A stir-fry robot's lid hangs from a hinged arm, and this part is the arm's lower housing. Positions are from the lid's centre at the pan's rim, lid shut, y rearward and z up. A metal frame carries the lid: its plate is 72 mm wide with its underside at z 70.5, and its two cheeks run down at x ±28 to ±36 to a hinge axis at y 179, z 16. Between the cheeks stands a fixed column head, 49.4 mm wide and 27 mm in radius. A stirrer motor hangs from the plate to z 37.5. A 30 mm bearing tower passes down at the centre. Two nozzle pads, 10 × 45 mm, point down at x ±30, y 59. A 22 mm hose coupling faces rearward at y 238, z 81, where the upper cover also meets the housing. A chimney stands at x 49. The lid's grip lies under the arm's front, up to z 68 and back to y 23.5. The hinge shaft, 9.2 mm across its corners, goes in from the side, and a cap with a 16 mm plug and a 20 mm head covers each end. Screws of 3.5 mm pass up through the housing at x ±29, y -8 for the lid's two studs and at x ±18.5, y 222 for the cover, and come down from the frame at x ±14, y 192. Above the column head the housing holds an 18 × 7 mm cable socket at y 182.5 and a 6 mm magnet at x 14, y 182. Steam and splashes come from below. The yearly need is 20,000.

The frame takes the loads, so this housing only has to keep steam out and stay in shape when warm. PC-ABS does that, moulded with 2.5 mm walls and drawn out through the open top at z 81.

The body is 92 mm wide, which leaves 3 mm to the chimney. Its underside drops to z 15 in the middle, where the pads come through, and rises to z 33 further back. There the inside is still 2 mm below the motor's lowest level.

At the hinge, a slot of 28 mm radius clears the column head by 1 mm. It is at least 50.2 mm wide, so each side has 0.4 mm or more. Its walls fit between head and cheeks and close the arm's inside against splashes, except at the 11 mm holes for the hinge shaft, which leave 0.9 mm or more open all round it. Steam can get in there, so a silicone washer, 0.5 mm thick and 16 mm across with a 7.5 mm hole, must be glued over each hole on the head's side, where the gap is 1 mm. The shaft stretches the washer as it goes in, and turns with the arm.

Two bosses rise from the slot's roof to the frame. A short tail, 60 mm wide, forms the lower half of the hose's socket. The holes on the hinge axis run sideways, so two slides form them.

The part in build123d (millimetres):

```python
"""Arm shell."""

import functools
import math
from build123d import *

WALL = 2.5
DRAFT = 1
PIN_DRAFT = 0.5
COVE = 1.2
ROOT_COVE = 0.6
PILOT = {2.2: 1.75, 2.9: 2.3, 3.5: 2.8, 4.2: 3.4}  # thread-forming screw: hole in its boss
CLEAR = {2.2: 2.5, 2.9: 3.3, 3.5: 3.9, 4.2: 4.6, 3: 3.4, 4: 4.5, 5: 5.5}
MAGNET_D = 6
HINGE_Y = 179
HINGE_UP = 16
HEAD_R = 27
HINGE_CAP_D = 20
HINGE_CAP_HOLE = 16
CAP_X = 44
ARM_SOCKET = (18, 7)
ARM_SOCKET_Y = HINGE_Y + 3.5
LID_MAGNET = (14, HINGE_Y + 3)
ARM_W, ARM_R, NOSE_Y, ARM_REAR = 92, 9, -45, 208
NOSE_Z = 68
SEAM_Z = 81
BREAST_Y = 25
KEEL_Z = 15
ARCH_Z = 33
TAIL_W = 60
TAIL_Y = 238
TAIL_Z = 63
COUPLING_D = 22
SLOT_W, SLOT_R = 50.2, HEAD_R + 1
FRAME_Z = NOSE_Z + WALL
FRAME_T = 3.5
FRAME_TOP = FRAME_Z + FRAME_T
TOWER_D = 30
NOSE_SCREWS, HEEL_SCREWS, TAIL_SCREWS = [(-29, -8), (29, -8)], [(-14, 192), (14, 192)], [(-18.5, 222), (18.5, 222)]
PADS = [(-30, 59), (30, 59)]
PAD_W = 10
PAD_L = 45


def cut(*tools):
    for tool in tools:
        add(tool, mode=Mode.SUBTRACT)


def rise(sketch, z0, z1, draft=DRAFT):
    """The sketch carried from z0 to z1, narrowing by the draft as it goes."""
    way = Vector(0, 0, z1 - z0)
    faces = [f.moved(Pos(0, 0, z0)) for f in sketch.faces()]
    faces = [f if f.normal_at().dot(way) > 0 else -f for f in faces]
    return Part() + [Solid.extrude_taper(f, way, draft) if draft else Solid.extrude(f, way) for f in faces]


def block(w, d, r, z0, z1, at=(0, 0), draft=DRAFT):
    with BuildSketch() as plan:
        with Locations(at):
            RectangleRounded(w, d, r) if r else Rectangle(w, d)
    return rise(plan.sketch, z0, z1, draft)


def brick(x0, x1, y0, y1, z0, z1, r=0, draft=0):
    return block(x1 - x0, y1 - y0, r, z0, z1, ((x0 + x1) / 2, (y0 + y1) / 2), draft)


def peg(d, z0, z1, at=(0, 0), draft=DRAFT):
    """A round pin, d across at z0, narrowing toward z1."""
    base = Plane((*at, z0), z_dir=(0, 0, z1 - z0))
    tip = d / 2 - abs(z1 - z0) * math.tan(math.radians(draft))
    return Solid.make_cone(d / 2, tip, abs(z1 - z0), base) if draft else Solid.make_cylinder(d / 2, abs(z1 - z0), base)


def rod(d, z0, z1, at=(0, 0)):
    return peg(d, z0, z1, at, 0)


def outline(corners):
    """A closed outline through corners (u, v) or (u, v, radius), drawn anticlockwise."""
    if sum(a[0] * b[1] - a[1] * b[0] for a, b in zip(corners, corners[1:] + corners[:1])) < 0:
        corners = corners[::-1]
    with BuildSketch() as sketch:
        with BuildLine():
            Polyline(*[c[:2] for c in corners], close=True)
        make_face()
        for u, v, *radius in corners:
            if radius:
                fillet(sketch.vertices().sort_by_distance((u, v, 0))[0], radius[0])
    return sketch.sketch


def across(sketch, x0, x1):
    """An outline (y, z) carried along x."""
    return Plane.YZ * rise(sketch, x0, x1, 0)


def inside_corners(part, *heights):
    """The edges at which a wall rises from the level faces at these heights."""
    floors = [face for face in part.faces().filter_by(Plane.XY) if any(abs(face.center().Z - z) < 0.01 for z in heights)]
    return ShapeList(edge for face in floors for edge in face.edges() if part.is_inside(edge @ 0.5 + face.normal_at() * 0.1 + (edge % 0.5).cross(face.normal_at()) * 0.1))


def bosses(places, screw, root, end, depth=None):
    """Bosses from root to end, cored from their end for a thread-forming screw."""
    depth = math.copysign(depth or abs(end - root), root - end)
    flare = 2 * abs(end - root) * math.tan(math.radians(PIN_DRAFT))
    add([peg(2.1 * screw + flare, root, end, at, PIN_DRAFT) for at in places])
    cut([peg(PILOT[screw], end, end + depth, at, PIN_DRAFT) for at in places])


def wells(places, screw, d, mouth, roof, draft=DRAFT):
    """Hollow towers that take a screw's head up to the piece that it holds."""
    add([peg(d + 2 * WALL, mouth + 1, roof, at, draft) for at in places])
    cut([peg(d, mouth, roof - WALL, at, draft) for at in places], [rod(CLEAR[screw], roof - WALL, roof, at) for at in places])


def magnet_seat(at, z, height):
    add(peg(MAGNET_D + 2.6, z - math.copysign(0.5, height), z + height, at))
    cut(rod(MAGNET_D + 0.1, z, z + height, at))


def arm_slot(grow):
    """The room between the cheeks for the column's head, round which the arm turns."""
    r = SLOT_R + grow
    with BuildSketch() as side:
        with Locations((HINGE_Y, HINGE_UP)):
            Circle(r)
        add(outline([(HINGE_Y, HINGE_UP + r), (TAIL_Y, HINGE_UP + r), (TAIL_Y, -20), (143 - grow, -20), (144 - grow, 29 + grow), (HINGE_Y, 29 + grow)]))
    flare = 2 * (HINGE_UP + SLOT_R + 20) * math.tan(math.radians(PIN_DRAFT))
    return across(side.sketch, -40, 40) & block(SLOT_W + flare + 2 * grow, 300, 0, -20, 60, (0, HINGE_Y), PIN_DRAFT)


@functools.cache
def arm_body(inset):
    i, front, low = inset, HINGE_Y - 29, HINGE_UP - 28
    side = outline([(NOSE_Y + i, SEAM_Z), (NOSE_Y + 0.3 + i, NOSE_Z + i, 10 - i), (BREAST_Y + i, NOSE_Z + i, 1 + i), (BREAST_Y + 1 + i, KEEL_Z + i, 10 - i),
                    (103 - i / 2, KEEL_Z + i, 12 - i), (115 - i / 2, ARCH_Z + i, 12 + i), (front + i, ARCH_Z + i, 10 + i), (front + 1 + i, low + i, 15 - i),
                    (ARM_REAR - 1.6 - i, low + i, 22 - i), (ARM_REAR - i, SEAM_Z)])
    with BuildPart() as body:
        add(across(side, -ARM_W, ARM_W))
        add(block(ARM_W - 2 * i, 600, 0, SEAM_Z, low - 1), mode=Mode.INTERSECT)
        fillet(body.edges().filter_by(lambda e: abs(e.center().X) > 30 and e.center().Z < SEAM_Z - 0.1), ARM_R - i)
        cut(arm_slot(i))
        if inset:  # where the slot's walls and roof meet the housing's outer walls
            rear = body.edges().sort_by_distance((0, ARM_REAR, HINGE_UP + SLOT_R))[0]
            cheeks = body.edges(Select.LAST).filter_by(lambda e: abs(abs(e.center().X) - SLOT_W / 2 - i) < 1 and e.center().Z < 29)
            fillet([rear, *cheeks], COVE)
        add(tail(i, TAIL_Z + i))
    return body.part


def tail(inset, end):
    """Half of the hose's socket, from the seam to end."""
    with BuildPart() as half:
        add(brick(inset - TAIL_W / 2, TAIL_W / 2 - inset, ARM_REAR - 16, TAIL_Y - inset, SEAM_Z, end, ARM_R - inset, DRAFT))
        fillet(half.faces().sort_by_distance((0, ARM_REAR, 2 * end - SEAM_Z))[0].edges(), 6 - inset)
    return half.part


COUPLING = Plane((0, TAIL_Y, SEAM_Z), (1, 0, 0), (0, 1, 0))
HINGE_AXIS = Plane.YZ.shift_origin((0, HINGE_Y, HINGE_UP))


def cap_bores(side, reach):
    with BuildPart() as bore:
        add(rod(11, side * (SLOT_W / 2 - 1), side * 35))
        add(rod(HINGE_CAP_HOLE + 0.05, side * 35, side * CAP_X))
        add(rod(HINGE_CAP_D + 0.4, side * CAP_X, side * (ARM_W / 2 + reach)))
    return HINGE_AXIS * bore.part


def pad_slot(w, z0, z1, at=(0, 0), draft=0):
    return block(w, PAD_L - PAD_W + w, w / 2 - 0.01, z0, z1, at, draft)


roof = HINGE_UP + SLOT_R
with BuildPart() as shell:
    add(arm_body(0))
    cut(arm_body(WALL))
    bosses(HEEL_SCREWS, 3.5, roof + WALL, FRAME_Z)
    wells(TAIL_SCREWS, 3.5, 8.6, TAIL_Z, FRAME_TOP)
    fillet(inside_corners(shell.part, roof, roof + WALL, TAIL_Z, TAIL_Z + WALL), ROOT_COVE)
    cut([rod(CLEAR[3.5], NOSE_Z, FRAME_Z, at) for at in NOSE_SCREWS], rod(TOWER_D + 0.4, NOSE_Z, FRAME_Z))
    magnet_seat(LID_MAGNET, roof + WALL, 2)
    cut(block(*ARM_SOCKET, 0.5, roof - 1, roof + WALL, (0, ARM_SOCKET_Y), 0), [pad_slot(PAD_W, KEEL_Z, KEEL_Z + WALL + 1, at) for at in PADS])
    cut(cap_bores(1, 0), cap_bores(-1, 0), COUPLING * rod(COUPLING_D, -WALL - 1, 0))

result = shell.part
```
